Sheet for the 76.5 mm stator stack of an eight-pole servo motor running at 3500 rpm. Datum: the shaft axis, with one tooth centred on +x.

1. Twelve teeth, each with its own coil of 28 turns of 1.157 mm wire over a 0.25 mm liner.
2. The winding needle, 2.5 mm wide, enters each slot from the bore.
3. The rotor is 51 mm across and must run free.
4. The stack goes into an aluminium housing bored to 90.00 mm and must stay tight up to 140 °C.
5. Two 4 mm pins in the housing reach in to radius 43.15 at −x and set the stack's angle.
6. End insulators locate by 2.4 mm pegs at radius 42.3, at 0°, 120° and 240°.
7. Iron loss must stay low, as there is no fan.

About 1.7 million sheets a year.

At 3500 rpm eight poles give 233 Hz, so eddy currents matter. They fall with the square of thickness, and I take M270-35A at 0.35 mm. Such numbers call for a progressive die.

The outside is 90.18 mm. This 0.18 mm of interference survives about 174 K of heating, since aluminium outgrows steel by 11.5 × 10⁻⁶ per kelvin. The 52 mm bore leaves 0.5 mm round the rotor.

Teeth are 7 mm wide. The yoke carries half a tooth's flux each way, so 3.7 mm behind the slots is enough. A 3.5 mm slot opening gives the needle 0.5 mm on each side.

The pin notch, 4.1 mm wide with its floor at radius 43.0, and the three 2.5 mm peg holes all lie behind teeth, where the yoke is deepest. Slot corners are rounded for the liner.

The model, in build123d:

```python
"""Stator lamination."""

import math
from build123d import *

SQUARE = 98.3
AXIS_H = SQUARE / 2
BORE_D = 90
STATOR_PIN_D = 4
STATOR_PIN_L = 6
TEETH = 12
STATOR_SHEET_T = 0.35  # thin, to keep the iron cool at full speed
STATOR_D, STATOR_BORE = BORE_D + 0.18, 52  # a shrink fit that stays tight to 195 C
STATOR_NOTCH_W, STATOR_NOTCH_R = STATOR_PIN_D + 0.1, AXIS_H - STATOR_PIN_L - 0.15  # behind a tooth, for the housing's pins
TOOTH_W, TIP_X, YOKE_X, SLOT_OPENING, SLOT_CORNER = 7, 27.25, 40, 3.5, 0.5  # the opening is three wires wide
PEG_R, PEG_HOLE, PEGS = 42.3, 2.5, 3
LINER_T = 0.25


def lean(height, degrees):
    """How far a drafted wall leans over its height."""
    return height * math.tan(math.radians(degrees))


def polar(radius, degrees):
    return radius * math.cos(math.radians(degrees)), radius * math.sin(math.radians(degrees))


def turned(point, degrees):
    """A point (x, y, ...) turned about the origin."""
    c, s = polar(1, degrees)
    return (point[0] * c - point[1] * s, point[0] * s + point[1] * c, *point[2:])


def round_corners(sketch, corners):
    """The sketch with a radius at the vertex nearest to each (x, y, radius)."""
    face = sketch.face()
    for x, y, radius in corners:
        face = face.fillet_2d(radius, [face.vertices().sort_by_distance((x, y, 0))[0]])
    return face


def outline(points, plane=Plane.XY):
    """A face through points (x, y) or (x, y, corner radius)."""
    clockwise = sum(a[0] * b[1] - b[0] * a[1] for a, b in zip(points, [*points[1:], points[0]])) < 0
    with BuildSketch() as sketch:
        Polygon(*[p[:2] for p in (points[::-1] if clockwise else points)], align=None)
    return plane * round_corners(sketch.sketch, [p for p in points if len(p) > 2])


def slot_side(inset=0.0):
    """One flank of a slot, from the tooth's tip along the tooth to the middle of the slot's bottom, on a tooth that lies along X."""
    half = 180 / TEETH
    tip, yoke, flank = TIP_X + inset, YOKE_X - inset, TOOTH_W / 2 + inset
    return [(tip, flank, SLOT_CORNER + LINER_T - inset), (yoke, flank, SLOT_CORNER + LINER_T - inset), (yoke, lean(yoke, half))]


def across_slot(points):
    """The points of one flank, followed by their mirror image on the next tooth."""
    return points + [turned((x, -y, *r), 360 / TEETH) for x, y, *r in points[-2::-1]]


def slot_outline():
    """A slot with its opening, which runs on into the bore."""
    edge = lambda x: (x, lean(x, 180 / TEETH) - SLOT_OPENING / 2 / math.cos(math.pi / TEETH))
    return across_slot([edge(STATOR_BORE / 2 - 2), edge(TIP_X), *slot_side()])


def stator_notch(play=0.0):
    """The notch that slides over the housing's pins."""
    half, floor, out = STATOR_NOTCH_W / 2 + play, STATOR_NOTCH_R - play, STATOR_D / 2 + 0.5
    return [(-out, half), (-out, -half), (-floor, -half, 0.3), (-floor, half, 0.3)]


with BuildPart() as lamination:
    with BuildSketch():
        Circle(STATOR_D / 2)
        Circle(STATOR_BORE / 2, mode=Mode.SUBTRACT)
        with PolarLocations(0, TEETH):
            add(outline(slot_outline()), mode=Mode.SUBTRACT)
        with PolarLocations(PEG_R, PEGS):
            Circle(PEG_HOLE / 2, mode=Mode.SUBTRACT)
        add(outline(stator_notch()), mode=Mode.SUBTRACT)
    extrude(amount=STATOR_SHEET_T)

result = lamination.part
```
